- Carries a guided air cylinder that pushes the end of a sheet on a squaring table.
- Datum: the cylinder's front face, x towards the sheet. The cylinder is 95 x 90 x 42 mm and is held from above by four M6 screws at x -20 and -75, y ±19, which reach 10 mm into the part.
- At full stroke its finger meets the sheet's edge at x 77.
- The part is clamped to the top of a track with three slots for M8 nuts along x, 40 mm apart, and uses the middle one, at y 0. The track ends 1,246 mm from the table's middle, and the longest sheet 1,250 mm. Each slot nut needs 14 mm of track beyond its screw.
- Room: the sheet's underside runs 25 mm above the track. The finger hangs down to 12 mm above the track, and sweeps from x 12 to 77.
- Push: 295 N, 26 mm above the track.
- Moved by hand between batches. Indoors. 120 a year.

For the longest sheet the cylinder's front stands at 1,250 + 77 = 1,327 mm, 81 mm past the track's end. There is nothing under it to clamp to, so the part reaches forward under the sheet with a tongue.

The tongue is 140 mm long, with its screws at 104 and 128 mm. With the longest sheet they sit 23 and 47 mm inside the track's end, enough for the nuts. It is 10 mm thick, so an M8 head ends at 18 mm and the sheet passes 7 mm above. The finger passes 2 mm above the tongue and stops 20 mm short of the first head. At 80 mm width the push bends it with only 295 x 26 / 1,333 = 6 MPa.

The block under the cylinder is 95 x 80 x 30 mm, with blind M6 threads 13 mm deep. I saw it from 6061 flat bar, mill the tongue down and drill everything in the same set-up. Aluminium keeps it light to reset.

The model, in CadQuery:

```python
"""End riser."""

import cadquery as cq

PITCH = {4: 0.7, 5: 0.8, 6: 1, 8: 1.25, 10: 1.5, 12: 1.75, 16: 2}
CORE = {4: 3.3, 5: 4.2, 6: 5, 8: 6.8, 10: 8.5, 12: 10.2, 16: 14}
CLEAR = {4: 4.5, 5: 5.5, 6: 6.6, 8: 9, 10: 11, 12: 13.5, 16: 17.5}
CYLINDER = (95, 90, 42)
CYLINDER_HOLES = (55, 38)
RISER, RISER_TAIL_T, RISER_SCREW_X, RISER_THREAD_L = (140, 80, 30), 10, (-104, -128), 13

END_RISER_SCREWS = [(-x, 0) for x in RISER_SCREW_X]

riser = (
    cq.Workplane("XY")
    .box(*RISER[:2], RISER_TAIL_T, centered=(False, True, False))
    .union(
        cq.Workplane("XY", origin=(-CYLINDER[0] / 2, 0, 0))
        .box(CYLINDER[0], *RISER[1:], centered=(True, True, False))
    )
)

riser = (
    riser.copyWorkplane(cq.Workplane("XY", origin=(0, 0, RISER_TAIL_T)))
    .pushPoints(END_RISER_SCREWS)
    .hole(CLEAR[8], RISER_TAIL_T)
)

cylinder_seat = cq.Workplane("XY", origin=(-CYLINDER[0] / 2, 0, RISER[2]))
for d, depth in ((6, RISER_THREAD_L), (CORE[6], RISER_THREAD_L + 3 * PITCH[6])):
    riser = riser.copyWorkplane(cylinder_seat).rarray(*CYLINDER_HOLES, 2, 2).hole(d, depth)

result = riser
```
